Seal a removable lid to a hatch on a robot that works in dust and water spray, to IP65. The hatch's rim is a 1.5 mm sheet edge standing upright. Its centre line is a rectangle of 581.5 × 385.5 mm with tight corners, 3 mm radius outside.

The seal sits on the flat underside of the lid, which stops 5 mm above the rim when latched. Four latches can pull with 500 N each at most. The lid can shift 1 mm either way, and it bows a little between latches. A stiffening frame under the lid fills the middle out to 282 mm by 184 mm from the centre, so the seal has to stay outside that. It must also clear the nut of the battery switch, 4 mm thick, at the middle of one short side: the nut's corners reach 283.6 mm from the centre. 200 a year.

A thin edge seals best by sinking into something soft. The latches can put at most 2,000 N on about 1,934 mm of rim, 0.69 N/mm² over its 1.5 mm width, so solid rubber would be too stiff. I choose soft closed-cell EPDM foam, which doesn't soak up water.

It is 8 mm thick over a 5 mm gap, so the rim sinks in 3 mm and some squeeze is left where the lid bows. The strip is 14 mm wide: 6.25 mm on each side of the rim, still 5.25 with the lid fully shifted. Its inner edge clears the frame by 1.75 mm along the sides and 1.2 mm at the corners. It clears the switch's nut by only 0.16 mm, less than a die can hold in foam, and that nut is tightened after the seal is stuck on. If they touch, the foam's edge gives, 6.4 mm inside the rim.

The ring is cut in one piece from self-adhesive sheet with a steel-rule die, so there is no joint to leak. The outer corners have a 14 mm radius, which still leaves 4.3 mm of foam outside the rim there.

The part in FreeCAD (millimetres):

```python
"""Lid gasket."""

import FreeCAD as App
import Part
from FreeCAD import Vector

SKIN_T = 1.5
HATCH_X = 290
HATCH_Y = 192
GASKET_W, GASKET_T = 14, 8  # soft closed-cell EPDM (ASTM D1056 2A1); the rim sinks 3 into it, and 2.3 at mid-side, where the lid bows most
GASKET_OUT, GASKET_IN = [(2 * HATCH_X + SKIN_T + s * GASKET_W, 2 * HATCH_Y + SKIN_T + s * GASKET_W, r) for s, r in ((1, GASKET_W), (-1, 3))]


def rounded_box(x, y, r):
    """Box of height GASKET_T, centred on Z, with its upright edges rounded."""
    box = Part.makeBox(x, y, GASKET_T, Vector(-x / 2, -y / 2, 0))
    return box.makeFillet(r, [e for e in box.Edges if e.BoundBox.ZLength > GASKET_T / 2])


gasket = rounded_box(*GASKET_OUT).cut(rounded_box(*GASKET_IN))

result = gasket
Part.show(result)
```
